The harness of a submerged aluminium pod enters through one hole, and we want it sealed and tested on the bench before it goes in. Design the body that the harness is potted into.

The hole, measured up from its inner seat: 18 mm in diameter to 14.3, where it opens on a flat 20 mm across. Below the seat is a 14 mm passage. An M4 set screw, worked from inside the dry pod, comes in from the side at 4.8. Through the body go two 5.2 mm stranded power leads with silicone insulation and a 5 mm signal cable, side by side. The signal cable's jacket ends in the resin, and its cores go on through the insert as a 3.5 mm bundle. A 4 mm thick rubber insert, 13.8 mm when free, dams the resin at the bottom. A heat-shrink boot grips the outside above the flat.

Outside is salt water. Somebody will carry the 3.8 kg thruster by its cable. We need 1,000 a year.

Same metal as the pod means no galvanic pair in the hole, so it is 6061-T6, turned and anodised. The body is a tube 28 mm long.

The three cables need a circle of about 12 mm; a 13 mm bore takes them with room for resin and squeezes the rubber insert tight. Above the insert 24 mm is left for potting. Resin does not bond to silicone, and water creeps along between strands, so the potting has to grip bare metal: the signal cable's jacket takes the top 8 mm, and in the 16 mm below it each lead and core is bared and soldered solid for 6 mm, clear of the others and of the bore.

The lower part is a 17.9 mm spigot with two grooves. The set screw enters the lower one, 4.6 mm wide and centred at 4.8, so a pull on the cable meets metal. The upper one, at 9.5, gives a 1.5 mm O-ring 1.15 mm of room, a squeeze of 23%. With the ring above the screw, the screw hole stays dry.

At 14.3, level with the pod's flat, the body steps down to a 15 mm neck for the boot. Its wall is 1 mm, backed by the resin inside.

The part in OpenSCAD (millimetres):

```openscad
// Cable gland. Z0 is its seat in the housing; the boot is shrunk on its neck.

$fn = 96;

EDGE = 0.3; // broken edge at a seam
LEAD = 0.5; // lead-in chamfer
ENTRY_D = 18;
ENTRY_SEAT = 19;
ENTRY_FACE = 33.3;
ENTRY_SPIGOT_D = 17.9;
ENTRY_BORE = 13;
NECK_D = 15;
ENTRY_L = 28;
SMALL_GROOVE_W = 2;
SMALL_GROOVE_DEPTH = 1.15;
ENTRY_RING_AT = 9.5;
LOCK_AT = 4.8;
LOCK_GROOVE_D = 16;
LOCK_GROOVE_W = 4.6;

ENTRY_GROOVE_D = ENTRY_D - 2 * SMALL_GROOVE_DEPTH;
NECK_AT = ENTRY_FACE - ENTRY_SEAT;

// Corners of a groove that starts at z on a diameter d.
function groove(d, root, z, width) =
    [[d, z], [root, z], [root, z + width], [d, z + width]];

// A section revolved about Z, from [diameter, z] corners.
module turned(corners) {
    rotate_extrude()
        polygon([for (c = corners) [c[0] / 2, c[1]]]);
}

turned(concat(
    [
        [ENTRY_BORE + 2 * EDGE, 0],
        [ENTRY_SPIGOT_D - 2 * LEAD, 0],
        [ENTRY_SPIGOT_D, LEAD]
    ],
    groove(ENTRY_SPIGOT_D, LOCK_GROOVE_D, LOCK_AT - LOCK_GROOVE_W / 2, LOCK_GROOVE_W),
    groove(ENTRY_SPIGOT_D, ENTRY_GROOVE_D, ENTRY_RING_AT, SMALL_GROOVE_W),
    [
        [ENTRY_SPIGOT_D, NECK_AT],
        [NECK_D, NECK_AT],
        [NECK_D, ENTRY_L - EDGE],
        [NECK_D - 2 * EDGE, ENTRY_L],
        [ENTRY_BORE + 2 * EDGE, ENTRY_L],
        [ENTRY_BORE, ENTRY_L - EDGE],
        [ENTRY_BORE, EDGE]
    ]
));
```
